Three pins give a wafer pod its exact place on a purge seat, as in the SEMI E57 coupling.

- The pod has a 90 degree V-groove over each pin. When seated, the groove's apex is 14.5 mm above the seat plane, and its flanks must bear 4 mm from the pin's axis.
- Above the seat plane the pin is 12 mm in diameter and 13 mm high.
- The seat plane lies 9 mm above the top of a 2 mm stainless plate, which has an 8 mm reamed hole for each pin. The pattern must be true within 0.1 mm.
- The pin must be replaceable, with access to both sides of the plate.
- Load: a 9 kg pod, at worst pushing sideways on one pin with its full weight.
- Many landings without shedding particles; wiped with alcohol.
- 900 a year.

Position comes from the fit in the plate. A 7.97 mm pilot leaves 0.03 mm of play in the 8 mm hole, well inside the 0.1 allowed. The pilot is 1.8 mm long, shorter than the plate is thick, so the nut clamps the plate and not the pilot. It needs an M6 washer, 12 mm across, under it: the nut alone, 10 mm across flats, would hardly overlap the 8 mm hole.

The top is crowned with a 15 mm radius, placed so that its slope is exactly 45 degrees at 4 mm from the axis. There it touches the groove's flanks. A straight cone would bear on an edge as soon as the pod tilts; the crown keeps a smooth contact. Its ends are blended with 2 mm radii.

Below the plate is an M6 stud. With 88 N pushing sideways at the contact, 19.5 mm above the plate, the pin levers at worst over the 5 mm from its axis to a spanner flat, and pulls the stud with 88 x 19.5 / 5 = 343 N, about 17 MPa.

I turn it from stainless 316 and electropolish it, for a smooth surface that stands alcohol. Two flats, 10 mm across and 6 mm high, let a spanner hold it while the nut is tightened.

The part in CadQuery (millimetres):

```python
"""Locating pin. z = 0 is the plate's top face; the seat plane is at z = DATUM."""

from math import cos, radians, sqrt
import cadquery as cq

DATUM = 9
PIN_D, PIN_H, PIN_THREAD = 12, DATUM + 13, 12.5  # SEMI E57 kinematic coupling
GROOVE_APEX, CONTACT_R, CROWN_R, CROWN_BLEND = DATUM + 14.5, 4, 15, 2  # the pod's 90 degree grooves bear on the crown, 4 from its axis
PIN_FLATS, PIN_FLATS_H = 10, 6  # for a spanner
PIN_SEAT = 8
PIN_PLAY = 0.03
PIN_PILOT = 1.8


def pair(x, y):
    """A place on the near side and its twin on the far side."""
    return [(x, -y), (x, y)]


r, pilot = PIN_D / 2, (PIN_SEAT - PIN_PLAY) / 2

# centre of the crown's arc, and of the blends into the side and the top
lean = CROWN_R * cos(radians(45))
crown_x, crown_z = CONTACT_R - lean, GROOVE_APEX - CONTACT_R - lean
reach = CROWN_R - CROWN_BLEND
side_x, top_z = r - CROWN_BLEND, PIN_H - CROWN_BLEND
side_z = crown_z + sqrt(reach**2 - (side_x - crown_x) ** 2)
top_x = crown_x + sqrt(reach**2 - (top_z - crown_z) ** 2)


def on_crown(x, z):
    """Where the blend centred on (x, z) meets the crown's arc."""
    k = CROWN_R / reach
    return (crown_x + k * (x - crown_x), crown_z + k * (z - crown_z))


pin = (
    cq.Workplane("XZ")
    .moveTo(0, -PIN_THREAD)
    .lineTo(2.4, -PIN_THREAD)
    .lineTo(3, 0.6 - PIN_THREAD)
    .lineTo(3, -PIN_PILOT)  # M6 stud
    .lineTo(pilot - 0.3, -PIN_PILOT)
    .lineTo(pilot, 0.3 - PIN_PILOT)
    .lineTo(pilot, 0)
    .lineTo(r, 0)
    .lineTo(r, side_z)
    .tangentArcPoint(on_crown(side_x, side_z), relative=False)
    .tangentArcPoint(on_crown(top_x, top_z), relative=False)
    .tangentArcPoint((top_x, PIN_H), relative=False)
    .lineTo(0, PIN_H)
    .close()
    .revolve(360, (0, 0, 0), (0, 1, 0))
)

flats = (
    cq.Workplane("XY")
    .pushPoints(pair(0, (PIN_FLATS + r) / 2))
    .box(PIN_D, r, PIN_FLATS_H, centered=(True, True, False))
)

result = pin.cut(flats)
```
